A game-playing robot's upper body turns on a hollow vertical spindle. This part joins the two. Heights are from the underside of the spindle's flange, angles from one radial line.

- Spindle flange: 72 mm diameter, 8 mm thick, 28 mm bore, six M5 threads on a 29 mm radius, the first at 0°.
- Body floor: 6 mm plate with its underside at 16 mm, a 40.3 mm central hole, and four M6 screws on a 50 mm radius at 45° and every 90°.
- Cables pass up through the middle.
- An 8 x 40 mm stop pin lies radially at 75°, 7 mm up, with its tip at radius 90 mm. It meets fixed buffers at radius 80 mm.
- The buffers begin at radius 73 mm; stay inside that.
- Load: about 18 kg, and 10 N m of drive torque against a buffer.
- Indoors; 20 a year.

The part has to centre two neighbours on one axis, so it is a turned disc of aluminium 6061-T6. Two chuckings give both faces, and the holes are then drilled in a jig.

A 72 mm recess, 8 mm deep, drops over the spindle's flange. A 40 mm spigot, 4 mm high, enters the floor's hole. The screws therefore need not centre anything. The spindle screws are countersunk from above, because the floor lies flat on that face. The floor's M6 threads run through the full 16 mm.

The bore is 30 mm, wider than the spindle's, and chamfered at the top so that no edge rubs the cables.

At 130 mm diameter the rim stays 8 mm clear of the buffers. The stop pin is pressed 15 mm into the rim. At the buffer it sees 10 N m / 0.08 m = 125 N, 15 mm from the rim, which bends the 8 mm pin to about 37 MPa.

The part in build123d (millimetres):

```python
"""Turntable."""

import math
from build123d import *

RIGHT = Vector(1, 0, 0)
UP = Vector(0, 0, 1)
UNDER = (Align.CENTER, Align.CENTER, Align.MAX)
CLEAR = {3: 3.4, 4: 4.5, 5: 5.5, 6: 6.6, 8: 9}
PIN_GRIP = 0.02


def polar(r, angle):
    return (r * math.cos(math.radians(angle)), r * math.sin(math.radians(angle)))


def ring_of(r, count, start=0):
    return [polar(r, start + 360 * k / count) for k in range(count)]


def at(x, y, z, way=UP):
    """A place whose own +z points along way."""
    return Plane((x, y, z), z_dir=way).location


PED_TOP = 870
RISER_H = 15
RISER_TOP = PED_TOP + RISER_H
SPINDLE_BORE = 28
SPINDLE_FLANGE = 72
SPINDLE_SCREWS = ring_of(29, 6)
TURNTABLE_D, TURNTABLE_H, TURNTABLE_Z, TURNTABLE_PILOT, FLOOR_BOLTS = 130, 16, RISER_TOP + 2, 40, ring_of(50, 4, 45)
STOP_Z = 894
STOP_ANGLE = 75
STOP_D = 8


def level(z):
    return Plane.XY.offset(z)


def drill(face, points, d, depth=400):
    """Holes from face into the piece."""
    with Locations(face), Locations(*points):
        Cylinder(d / 2, depth, align=UNDER, mode=Mode.SUBTRACT)


def countersink(face, points, d, depth=400):
    """Seats for ISO 10642 heads."""
    drill(face, points, CLEAR[d], depth)
    with Locations(face), Locations(*points):
        Cone(CLEAR[d] / 2, 1.12 * d, 1.12 * d - CLEAR[d] / 2, align=UNDER, mode=Mode.SUBTRACT)


def outline(points, radii=0, plane=Plane.XY):
    """A polygon whose corners are rounded by one radius, or by one each."""
    radii = radii if isinstance(radii, (list, tuple)) else [radii] * len(points)
    area = sum(a[0] * b[1] - b[0] * a[1] for a, b in zip(points, [*points[1:], points[0]]))
    with BuildSketch() as shape:
        Polygon(*(points if area > 0 else points[::-1]), align=None)
        for point, r in zip(points, radii):
            if r:
                fillet(shape.vertices().sort_by_distance((*point, 0))[0], r)
    return plane * shape.sketch


def turned(profile):
    """Half the section of a round piece, from diameters and heights."""
    return outline([(d / 2, z) for d, z in profile], plane=Plane.XZ)


STOP_PIN = Pos(0, 0, STOP_Z) * Rot(0, 0, STOP_ANGLE) * at(TURNTABLE_D / 2, 0, 0, RIGHT)

d, h = TURNTABLE_D, TURNTABLE_H
with BuildPart() as table:
    revolve(turned([(SPINDLE_FLANGE + 1, 0), (d - 2, 0), (d, 1), (d, h - 1), (d - 2, h), (TURNTABLE_PILOT, h), (TURNTABLE_PILOT, h + 3.5), (TURNTABLE_PILOT - 1, h + 4),
                    (SPINDLE_BORE + 4, h + 4), (SPINDLE_BORE + 2, h + 3), (SPINDLE_BORE + 2, 8), (SPINDLE_FLANGE, 8), (SPINDLE_FLANGE, 0.5)]), Axis.Z)
    countersink(level(h), SPINDLE_SCREWS, 5)
    drill(level(h), FLOOR_BOLTS, 6)
    drill(Pos(0, 0, -TURNTABLE_Z) * STOP_PIN, [(0, 0)], STOP_D - PIN_GRIP, 15)

result = table.part
```
